Job: hold the lower end of a vertical lifting screw. Three of these share a platform's load; 900 a year.

Heights are from the machined seat on which it stands.
- Seat: 85 mm across, with a 44.6 mm hole in the middle and four M6 threads on a 72 mm circle.
- Bearings: two angular-contact, 15 x 35 x 11, stacked, upper face at +20. A standard circlip for a 35 mm bore holds them from above.
- Locknut: 25 mm across and 7 high, directly under the bearings, so down to -9; tightened from below.
- Belt pulley: 52 mm across, underside at +25, turning with the screw.
- Underside of the floor plate: -13. Nothing may hang below it.

The worst screw pushes down with 5.5 kN when the vehicle brakes hard with an off-centre load, and a hard stop the other way can pull it up with 2 kN. Indoor, dusty.

Everything is round about one axis, so I turn it from 6061 bar and drill the four holes afterwards.

Two 11 mm bearings with their top at +20 put the ledge at -2. Its bore is 29 mm, which passes the 25 mm locknut and leaves a ring 3 mm wide under the outer race. 5.5 kN on 302 mm2 is 18 MPa, easy for this alloy. The upward 2 kN goes into the circlip, in a groove 37 mm across with 2.4 mm of metal above it.

The body is 48 mm across and ends at +24, 1 mm under the pulley. A 44.5 mm spigot centres it in the seat and reaches down to -11, so it surrounds the locknut and stays above the plate's underside. The foot is 84 mm across and 8 thick, inside the machined seat, with room for the M6 heads beside the body.

The model, in build123d:

```python
"""Bearing housing."""

import math
from build123d import *

CUT = Mode.SUBTRACT
CLEAR = {3: 3.4, 4: 4.5, 5: 5.5, 6: 6.6, 8: 9}
LEAD_IN = 0.5


def polar(radius, angle, x=0, y=0):
    return (x + radius * math.cos(math.radians(angle)), y + radius * math.sin(math.radians(angle)))


def circle_of(radius, count, phase=0, x=0, y=0):
    return [polar(radius, phase + 360 * k / count, x, y) for k in range(count)]


LENGTH = 950
FOOT_D = 84
FOOT_T = 8
FOOT_BOLTS = circle_of(36, 4, 45)
FOOT_SPIGOT = 11
SPIGOT_D = 44.5
HOUSING_D, HOUSING_H, HOUSING_LEDGE, HOUSING_BORE = 48, 24, -2, 29
THRUST_D, THRUST_W, CIRCLIP = 35, 11, (37, 1.6)  # bearing 7202; groove of DIN 472


def outline(points, plane=Plane.XY, radius=0):
    with BuildSketch(plane) as sketch:
        with BuildLine():
            Polyline(*points, close=True)
        make_face()
        if radius:
            fillet(sketch.vertices(), radius)
    return sketch.sketch


def lathe(points):
    """A half section through (radius, z), to revolve about Z."""
    return outline(points, Plane.XZ)


def circles(points, diameter, plane=Plane.XY):
    with BuildSketch(plane) as sketch:
        with Locations(*points):
            Circle(diameter / 2)
    return sketch.sketch


def level(z):
    return Plane.XY.offset(z)


def through(points, diameter, plane=Plane.XY):
    extrude(circles(points, diameter, plane), LENGTH, both=True, mode=CUT)


seat, bore, groove, c = THRUST_D / 2, HOUSING_BORE / 2, HOUSING_LEDGE + 2 * THRUST_W, LEAD_IN
with BuildPart() as housing:
    revolve(lathe([(bore + c, -FOOT_SPIGOT), (SPIGOT_D / 2 - c, -FOOT_SPIGOT), (SPIGOT_D / 2, c - FOOT_SPIGOT), (SPIGOT_D / 2, 0), (FOOT_D / 2 - c, 0), (FOOT_D / 2, c),
                   (FOOT_D / 2, FOOT_T - c), (FOOT_D / 2 - c, FOOT_T), (HOUSING_D / 2, FOOT_T), (HOUSING_D / 2, HOUSING_H - c), (HOUSING_D / 2 - c, HOUSING_H),
                   (seat + c, HOUSING_H), (seat, HOUSING_H - c), (seat, HOUSING_LEDGE), (bore, HOUSING_LEDGE), (bore, c - FOOT_SPIGOT)]), Axis.Z)
    extrude(circles([(0, 0)], CIRCLIP[0], level(groove)), CIRCLIP[1], mode=CUT)
    through(FOOT_BOLTS, CLEAR[6])

result = housing.part
```
